Design the upright pivot on which a floor scrubber's trailing squeegee swings, 30° each way. It hangs under a 5 mm steel tray that has four 6.6 mm holes on a 42 mm circle, at 45°, with room for a 64 mm round against the tray. The swinging yoke brings two flanged polymer bushes of 16 mm bore, whose outer faces lie 20 and 98 mm below the tray; it must come off downward for service. If the squeegee snags, the drives can pull it back with 500 N at floor level, 157 mm below the tray. Dirty water and detergent splash the place all day. The yearly need is 300.

The bushes want a smooth journal that doesn't rust, so the pivot is turned in one piece from stainless 304 and passivated.

A flange 56 mm across and 8 mm thick bolts to the tray through four M6 threads. Below it a 24 mm shoulder ends 19.4 mm under the tray, and the journal, 15.95 mm in diameter, runs on to 98.6 mm. That leaves 0.6 mm of play above and below the bushes, so the yoke swings freely. An M8 thread in the lower end takes a screw and washer that hold the yoke up and let it off downward.

The worst bending is where the journal meets the shoulder: 500 N × 137.6 mm = 68.8 N·m. Over π × 15.95³ / 32 = 398 mm³ that is 173 MPa, below the steel's yield of about 205 MPa. The margin is small, but the load is a rare snag.

The model, in build123d:

```python
"""Spindle. It hangs from the tray; z points down."""

import math
from build123d import *

Z = Vector(0, 0, 1)
CUT = Mode.SUBTRACT
TRAY_T = 5
TRAY_Z = 162
TRAY_UNDER = TRAY_Z - TRAY_T
BUSH_GAP = 1.6
SPINDLE_D = 16
YOKE_Z = (60, 136)
SPINDLE_PCD = 42


def bores(d, points, way, depth):
    """Holes that start at the points."""
    add([Solid.make_cylinder(d / 2, depth, Plane(origin=p, z_dir=way)) for p in points], mode=CUT)


def outline(corners, plane=Plane.XY):
    """A flat face through corners (u, v) or (u, v, radius)."""
    face = Face(Wire.make_polygon([c[:2] for c in corners]))
    for u, v, *r in corners:
        if r and r[0]:
            face = face.fillet_2d(r[0], [face.vertices().sort_by_distance((u, v, 0))[0]])
    return plane * face


def turned(profile, mode=Mode.ADD):
    """A body of revolution about z from its (radius, z) corners."""
    revolve(outline(profile, Plane.XZ), Axis.Z, mode=mode)


def circle_of(r, count, start=0, z=0):
    return [(r * math.cos(a), r * math.sin(a), z) for a in (math.radians(start + k * 360 / count) for k in range(count))]


SPINDLE_L = TRAY_UNDER - YOKE_Z[0] + BUSH_GAP
SPINDLE_OUTSIDE = [(27.5, 0), (28, 0.5), (28, 7.5), (27.5, 8), (12, 8), (12, TRAY_UNDER - YOKE_Z[1] - BUSH_GAP), (SPINDLE_D / 2 - 0.025, TRAY_UNDER - YOKE_Z[1] - BUSH_GAP),
                   (SPINDLE_D / 2 - 0.025, SPINDLE_L - 1), (SPINDLE_D / 2 - 1, SPINDLE_L)]

with BuildPart() as spindle:
    turned([(0, 0), *SPINDLE_OUTSIDE, (4, SPINDLE_L), (4, SPINDLE_L - 18), (3.4, SPINDLE_L - 18), (3.4, SPINDLE_L - 22), (0, SPINDLE_L - 24)])
    bores(6, circle_of(SPINDLE_PCD / 2, 4, 45), Z, 8)

result = spindle.part
```
